Four flexible leads meet in one permanent joint in the middle of an earthing set. If two or three phases are live by mistake, the short circuit closes right here.
- Three leads enter from one side and one from the other, on a common axis.
- Each has 25 mm² of fine copper strands, about 6.5 mm across when bundled.
- 4.6 kA for 1 s passes from any lead to any other.
- The joint must not loosen under a pull of 150 N on a lead.
- It is closed on the harness bench with hexagon pressing dies, then moulded into a soft plastic cover.
- It hangs in the air from its leads, so it should be small: at most 20 mm across and 60 mm long.
- 5,000 a year.

The joint is one piece of copper with a barrel at each end, crimped on the strands. Solder could soften in a fault.

Three cores make 75 mm². A 12 mm bore has 113 mm², and a 7 mm bore has 38 mm² for the single core. Both are two thirds full, so the strands go in easily and still pack tight. Outside, the barrels are 16 and 10 mm across, with 88 and 40 mm² of wall, more than the cores inside them.

At 5,000 a year, turning from bar needs no special tool. Both bores are standard drill sizes, and the mouths are chamfered so that no strand catches. The sleeve is 50 mm long, then annealed for pressing and tinned.

The crimps are hexagons of 14 mm across flats over 15 mm, and 8.8 mm over 13 mm. They close the bores to 10.2 and 5.9 mm, which the copper then fills to over 90%.

The part in build123d (millimetres):

```python
"""Junction sleeve."""

from math import radians, tan
from build123d import *

LUG_D = 10
LUG_WALL = 1.5
STAR_D, STAR_BORE, STAR_BARREL, STAR_WEB, STAR_L, STAR_CHAMFER, DRILL_POINT = 16, 12, 22, 6, 50, 0.5, 118
CRIMPS = [(4, 15, 14, 10.2), (33, 13, 8.8, 5.9)]  # start, length, across flats and bore of each hexagon crimp
UP = (Align.CENTER, Align.CENTER, Align.MIN)


def junction_blank():
    """The phase barrel's mouth is at z = 0."""
    wide, narrow = STAR_BORE / 2, LUG_D / 2 - LUG_WALL
    floor, shoulder = STAR_BARREL + (wide - narrow) / tan(radians(DRILL_POINT / 2)), STAR_BARREL + STAR_WEB
    with BuildPart(mode=Mode.PRIVATE) as blank:
        with BuildSketch(Plane.XZ):
            Polygon((wide + STAR_CHAMFER, 0), (STAR_D / 2, 0), (STAR_D / 2, shoulder), (LUG_D / 2, shoulder + (STAR_D - LUG_D) / 2), (LUG_D / 2, STAR_L),
                    (narrow + STAR_CHAMFER, STAR_L), (narrow, STAR_L - STAR_CHAMFER), (narrow, floor), (wide, STAR_BARREL), (wide, STAR_CHAMFER), align=None)
        revolve(axis=Axis.Z)
    return blank.part


with BuildPart() as sleeve:
    add(junction_blank())
    for start, length, flats, bore in CRIMPS:
        with Locations((0, 0, start)):
            Cylinder(STAR_D, length, align=UP, mode=Mode.SUBTRACT)
        with BuildSketch(Plane.XY.offset(start)):
            RegularPolygon(flats / 2, 6, major_radius=False, rotation=30)
            Circle(bore / 2, mode=Mode.SUBTRACT)
        extrude(amount=length)

result = sleeve.part
```
